On top of a robot's elbow is a round opening into the housing. Design its lid.

- Datum: the opening's centre.
- The opening is 32 mm in diameter, in a milled pad about 64 × 58 mm.
- Four M3 threads on 46 × 42 mm, the longer pitch along the pad. They go right through the housing's wall, which is just over 8 mm thick there. Button-head screws, 12 mm long with 5.7 mm heads, are to be used; they need at least 6 mm of thread.
- A flat rubber gasket, 0.85 mm thick when squeezed, lies between.
- No load but the screws' pull and a technician's hand.
- Coolant mist and chips outside. The lid is in plain view and matches the painted arm.
- 100 a year.

A lid this small needs no ribs or rim; it must only stay flat on its gasket between screws 46 mm apart. Sheet of 3 mm 6061-T6 does that, and leaves 12 − 3 − 0.85 = 8.15 mm of thread in the housing.

It measures 58 × 54 mm with 5 mm corners, so it lies inside the milled pad on all sides. Each 3.4 mm hole is centred 6 mm from both neighbouring edges, which leaves 3 mm of metal beyond the screw's head.

The opening is covered with more than 10 mm to spare all round, a wide land for the gasket.

The lid is laser cut with its holes, deburred and powder coated to match the castings. Aluminium avoids rust where coolant creeps under the screw heads. The threads are open to the inside, so the screws are set in thread locker, which keeps that coolant out of the housing.

The part in CadQuery (millimetres):

```python
"""Lid of the elbow's top opening, centred on it; z = 0 is the lid's underside, on the gasket."""

import cadquery as cq

CLEAR = {2: 2.4, 2.5: 2.9, 3: 3.4, 4: 4.5, 5: 5.5, 6: 6.6, 8: 9, 10: 11, 12: 13.5, 16: 17.5}
TOP_PLATE = dict(length=58, width=54, t=3, pitch=(46, 42))

plate = (
    cq.Workplane("XY")
    .box(TOP_PLATE["length"], TOP_PLATE["width"], TOP_PLATE["t"], centered=(True, True, False))
    .edges("|Z")
    .fillet(5)
    .faces(">Z")
    .workplane(origin=(0, 0, 0))
    .rarray(*TOP_PLATE["pitch"], 2, 2)
    .hole(CLEAR[3])
)

result = plate
```
